- Stiffens a jib that holds one end of a cable carrier out beside a machine's ram.
- The jib is an upright steel plate, 6 thick and 105 high at its root. It stands out square from the ram cover's flank.
- Datum: the corner between the jib's back and the flank, at the jib's top edge.
- The carrier hangs 252 out from the flank and 135 below the jib's top edge. When the ram reverses it pushes 50 N backward or forward; the jib should give less than 0.1 mm.
- The flank is 3 mm sheet and runs 194 back from the datum.
- Cables cross from 25 above the jib's top edge.
- Quantity: 30 a year.

The jib is stiff up and down but limp fore and aft. Alone, 50 N at 252 bends it 50 x 252³ / (3 x 210,000 x 1890) = 0.67 mm.

A level gusset in the corner stops that. It runs 170 out along the jib, which leaves 82 free, and by the same formula that part gives about 0.02 mm. The push acts 135 below the gusset, though, so the jib also twists. Even if the gusset kept its full 150 all the way out, the two plates' torsion constant would be (105 + 150) x 6³ / 3 = 18,360, and the carrier's end would move 50 x 135² x 252 / (80,000 x 18,360) = 0.16 mm. With the bending that makes about 0.18 mm, so on a 6 mm jib one rib misses the 0.1 mm by 0.08. I therefore ask the jib's designer for a plate 12 thick, with the added 6 on its front, so that its back stays where the carrier and this gusset meet it. Even without the gusset's share, its torsion constant is then 105 x 12³ / 3 = 60,480, and the twist moves the carrier's end 50 x 135² x 252 / (80,000 x 60,480) = 0.05 mm. The bending falls to an eighth, under 0.01. That total is to be tested, because the flank's thin sheet gives too. The gusset runs 150 back along the flank, within the sheet's 194, and spreads the push over a long weld on thin metal.

It lies flush with the jib's top edge, under the cables. The slanted edge removes the corner that carries nothing, and 15 mm blunt toes give the welds somewhere to end. I cut it by laser from 6 mm S235; it is loaded in its own plane, so it needn't be as thick as the jib.

The part in build123d (millimetres):

```python
"""Jib rib. x runs out along the jib and y back along the flank; the datum is at z = 6, on the top face."""

from build123d import *

SKIN = 10
TAB_T = 6


def outline(points, mode=Mode.ADD):
    area = sum(a[0] * b[1] - a[1] * b[0] for a, b in zip(points, [*points[1:], points[0]]))
    Polygon(*(points if area > 0 else points[::-1]), align=None, mode=mode)


def plate(points, t, holes=(), windows=()):
    """A flat piece on z = 0. holes: (diameter, points); windows: (width, height, centre)."""
    with BuildPart() as piece:
        with BuildSketch():
            outline(points)
            for d, centres in holes:
                with Locations(*centres):
                    Circle(d / 2, mode=Mode.SUBTRACT)
            for w, h, centre in windows:
                with Locations(centre):
                    RectangleRounded(w, h, min(t, SKIN), mode=Mode.SUBTRACT)
        extrude(amount=t)
    return piece.part


w = 170
h = 150
t = TAB_T
toe = 15

result = plate([(0, 0), (w, 0), (w, toe), (toe, h), (0, h)], t)
```
